Behind the insulating plug of a furnace door, the plug's steel carrier gets hot and faces the painted outer skin. The skin must stay below 70 °C. Please design a shield to stand between them.

Take the skin's inner face and the plug's axis as datum. The carrier's back is 18 mm from the skin, and is set up to 3 mm nearer or farther when the plug is fitted to the furnace's mouth. Two upright members leave 360 mm between their feet, which lie on the skin, and two cross rails leave 409 mm of height. Air rises through slots in the rails, at 6.5 to 19.5 mm from the skin; leave it at least 10 mm of free depth in front of the carrier, and keep some air on the skin side as well. The shield can be fixed to the skin only, and nothing may show outside. It bears no load. 300 a year.

Two things keep heat from the skin: a bright surface, and air that carries the rest away. The shield is bare 1 mm aluminium 1050, which reflects well and folds easily.

It is a shallow tray, 356 × 404 mm, so it drops in with 2 mm at each side and 2.5 mm at each end. The middle, 308 mm wide, stands 3.5 mm off the skin. With the carrier at 18 mm, that leaves 13.5 mm between them, where most of the rising air goes. With the carrier set 3 mm nearer, 10.5 mm is left, just over the 10 mm asked. A middle 6 mm off the skin would leave only 8 mm then, 2 mm short. Top and bottom are open, so air also gets behind the shield round its ends.

Along each side, a 10 mm ramp leads down to a foot 14 mm wide, glued flat to the skin. The feet lie at the edges, so heat in the shield has to travel sideways before it reaches the skin.

Four soft bends on a laser-cut blank are all it needs.

CAD program (OpenSCAD, mm):

```openscad
// Heat shield. Bright sheet between carrier and skin, with rising air on both sides.

$fn = 96;

LIGHT_SHEET = 1;
SHIELD_W = 356;
SHIELD_H = 404;
SHIELD_OFF = 3.5;                          // leaves 10.5 in front of the carrier at its nearest
SHIELD_FOOT = 14;
SHIELD_RAMP = 10;

z = LIGHT_SHEET / 2;
foot = SHIELD_W / 2 - SHIELD_FOOT;

bend_r = 1.5 * LIGHT_SHEET;                // to the middle of the sheet
bend_a = atan2(SHIELD_OFF, SHIELD_RAMP);
setback = bend_r * tan(bend_a / 2);        // from corner to start of bend

function arc(c, r, from, to, n = ceil($fn / 8)) =
    [for (i = [0:n]) let (a = from + (to - from) * i / n) c + r * [cos(a), sin(a)]];

function reversed(points) = [for (i = [len(points) - 1:-1:0]) points[i]];

// Right half of the line that runs s above the middle of the sheet.
function half(s) = concat(
    arc([foot - SHIELD_RAMP - setback, z + SHIELD_OFF - bend_r], bend_r + s, 90, 90 - bend_a),
    arc([foot + setback, z + bend_r], bend_r - s, 270 - bend_a, 270),
    [[SHIELD_W / 2, z + s]]
);

function whole(s) = concat([for (p = reversed(half(s))) [-p.x, p.y]], half(s));

// Sheet whose middle follows the bends, reaching half its length to each side.
module folded(length, t) {
    rotate([90, 0, 0])
        linear_extrude(height = length, center = true)
            polygon(concat(whole(-t / 2), reversed(whole(t / 2))));
}

folded(SHIELD_H, LIGHT_SHEET);
```
